This cover closes one side of a printing machine's base, a bay 998.4 mm long between the legs and 639.3 mm high between the rails, and comes off with a tool for service. Four 32 mm square tabs stand out from the legs with their faces 4.5 mm behind the legs' outer faces, each tapped M5 at 18 mm from the leg and 26 mm from the rail, and inside, inverters reach to 16 mm behind those outer faces, ending 56 mm below the top rail. The left and right covers must let out 135 m³/h of cooling air and keep fingers from 380 V parts and a blower; they are splashed with wash-up fluid, nothing should catch passing clothes, and 400 are needed a year.

A large, light cover at 400 a year suits laser-cut and folded sheet, with no tooling. I take 1.52 mm DC01, powder coated.

The panel is 995.4 x 636.3 mm, which leaves 1.5 mm all round. Flanges 15 mm deep stiffen the two long edges. The short edges stay flat, because a flange there would hit the tabs on the legs. On the tabs, the panel's face lies 3 mm behind the legs' faces, so button heads 2.75 mm high don't stand out. The four holes are 5.5 mm for M5.

Air leaves through 24 slots of 76 x 5 mm. They open 24 x 375 = 9,000 mm², so two panels pass 135 m³/h at about 2 m/s, and a finger can't enter 5 mm. The slots and holes, like the baffle and the earth stud on the back, are symmetrical from left to right, so one part fits both sides. The cut edges are broken by 0.3 mm, since hands hold them whenever the panel comes off.

Through slots alone, a splash of wash-up fluid could pass straight to 380 V terminals about 100 mm behind the lowest row. So a baffle of the same sheet is welded to the back, 720 mm long and 20 mm behind the slots, closed above and at its ends, and open below, 40 mm under the lowest slots. Only a drop that falls at more than 60° can miss its lower edge, and that one falls short of the terminals. Its mouth of 720 x 20 = 14,400 mm² is larger than the slots' 9,000 mm², so the air still gets out. The baffle reaches 26 mm behind the legs' outer faces, deeper than the inverters allow, but it ends about 195 mm below them.

The powder coat under the screw heads can insulate the cover from the frame, so a loose wire could make it live. An M6 x 20 earth stud is therefore welded to its back, at mid-length and 40 mm above the lower edge, and masked from the powder. A 2.5 mm² green-yellow lead joins it to the frame; its 700 mm leave about 200 mm of slack, to draw the cover off and undo the nut. I ask the frame's designer for an M6 earth stud on each rear leg, on the face toward the bay, 25 mm behind the leg's outer face and 100 mm above the low rail.

The part in CadQuery (millimetres):

```python
"""Side panel."""

import cadquery as cq

SIDES = (-1, 1)
INCH = 25.4
SHEET = 1.52
PLATE_5 = 4.76
TUBE = 2 * INCH
LOW_TUBE = 1.5 * INCH
CLEAR = {3: 3.4, 4: 4.5, 5: 5.5, 6: 6.6, 8: 9, 10: 11, 12: 13.5, 16: 17}
EDGE_BREAK = 0.3  # on cut edges that a hand meets
BASE_D = 1100
BASE_Z = 78
DECK_Z = 811
FRAME_TOP = DECK_Z - PLATE_5
BAY_D = BASE_D - 2 * TUBE
BAY_LOW, BAY_TOP = BASE_Z + TUBE, FRAME_TOP - LOW_TUBE
BAY_Z, BAY_H = (BAY_LOW + BAY_TOP) / 2, BAY_TOP - BAY_LOW
PANEL_GAP, PANEL_FLANGE = 1.5, 15
TAB_HOLE = 18
TAB_RISE = 26
VENT_ROWS, VENT_L, VENT_W, VENT_STEP, VENT_RISE, VENT_Z = (4, 5, 6, 5, 4), 76, 5, 116, 24, 312
BAFFLE_L, BAFFLE_GAP, BAFFLE_RISE, BAFFLE_DROP = 720, 20, 10, 40  # inside; it reaches from above the slots to below them
STUD_D, STUD_L, STUD_RISE = 6, 20, 40  # earth stud, from the lower edge


def through(edge):
    """Whether an edge runs through the thickness of the sheet."""
    return abs(edge.Length() - SHEET) < 0.001


def baffle_box(length, low, top, depth, radius):
    """A box on the panel's back, with its upper rear edge rounded as a bend."""
    corner = cq.Workplane("XY", origin=(0, low, -SHEET - depth))
    box = corner.box(length, top - low, depth, centered=(True, False, False))
    return box.edges("|X and >Y and <Z").fillet(radius)


def vented_panel(bay, height, vent_z, rows):
    """Sits in a bay of the frame, 3 mm behind the legs' outer faces, with a flange above and below and a baffle behind its slots.

    The origin is the middle of the panel's outer face; x runs along the bay, y up and z outward.
    """
    width = bay - 2 * PANEL_GAP
    half = height / 2 - PANEL_GAP
    inner = half - SHEET
    vents = [
        ((i - (count - 1) / 2) * VENT_STEP, vent_z + (row - len(rows) // 2) * VENT_RISE)
        for row, count in enumerate(rows)
        for i in range(count)
    ]
    holes = [(sx * (bay / 2 - TAB_HOLE), sy * (height / 2 - TAB_RISE)) for sx in SIDES for sy in SIDES]

    # The folded sheet, bent to an inside radius of one thickness
    panel = (
        cq.Workplane("YZ", origin=(-width / 2, 0, 0))
        .polyline([
            (half, -PANEL_FLANGE), (half, 0), (-half, 0), (-half, -PANEL_FLANGE),
            (-inner, -PANEL_FLANGE), (-inner, -SHEET), (inner, -SHEET), (inner, -PANEL_FLANGE),
        ])
        .close()
        .extrude(width)
    )
    panel = panel.edges("|X").edges(">>Z[1]").fillet(SHEET)
    panel = panel.edges("|X").edges(">Z").fillet(2 * SHEET)

    panel = panel.cut(cq.Workplane("XY").pushPoints(vents).slot2D(VENT_L, VENT_W).extrude(-SHEET))

    # Too large for the tumbler: the cut edges are broken by hand before coating
    panel = (
        panel.faces()
        .filter(lambda face: any(through(edge) for edge in face.Edges()))
        .edges()
        .filter(lambda edge: not through(edge))
        .chamfer(EDGE_BREAK)
    )

    # The screw holes keep their sharp edges
    panel = panel.cut(cq.Workplane("XY").pushPoints(holes).circle(CLEAR[5] / 2).extrude(-SHEET))

    # Welded to the back: a baffle against splashes, open only below, and the earth stud, masked from the powder
    heights = [y for _, y in vents]
    low, top = min(heights) - VENT_W / 2 - BAFFLE_DROP, max(heights) + VENT_W / 2 + BAFFLE_RISE
    baffle = baffle_box(BAFFLE_L + 2 * SHEET, low, top + SHEET, BAFFLE_GAP + SHEET, 2 * SHEET)
    baffle = baffle.cut(baffle_box(BAFFLE_L, low, top, BAFFLE_GAP, SHEET))
    baffle = baffle.faces("<Y").edges().filter(lambda edge: not through(edge)).chamfer(EDGE_BREAK)
    stud = cq.Workplane("XY", origin=(0, STUD_RISE - half, -SHEET)).circle(STUD_D / 2).extrude(-STUD_L)
    return panel.union(baffle).union(stud)


result = vented_panel(BAY_D, BAY_H, VENT_Z - BAY_Z, VENT_ROWS)
```
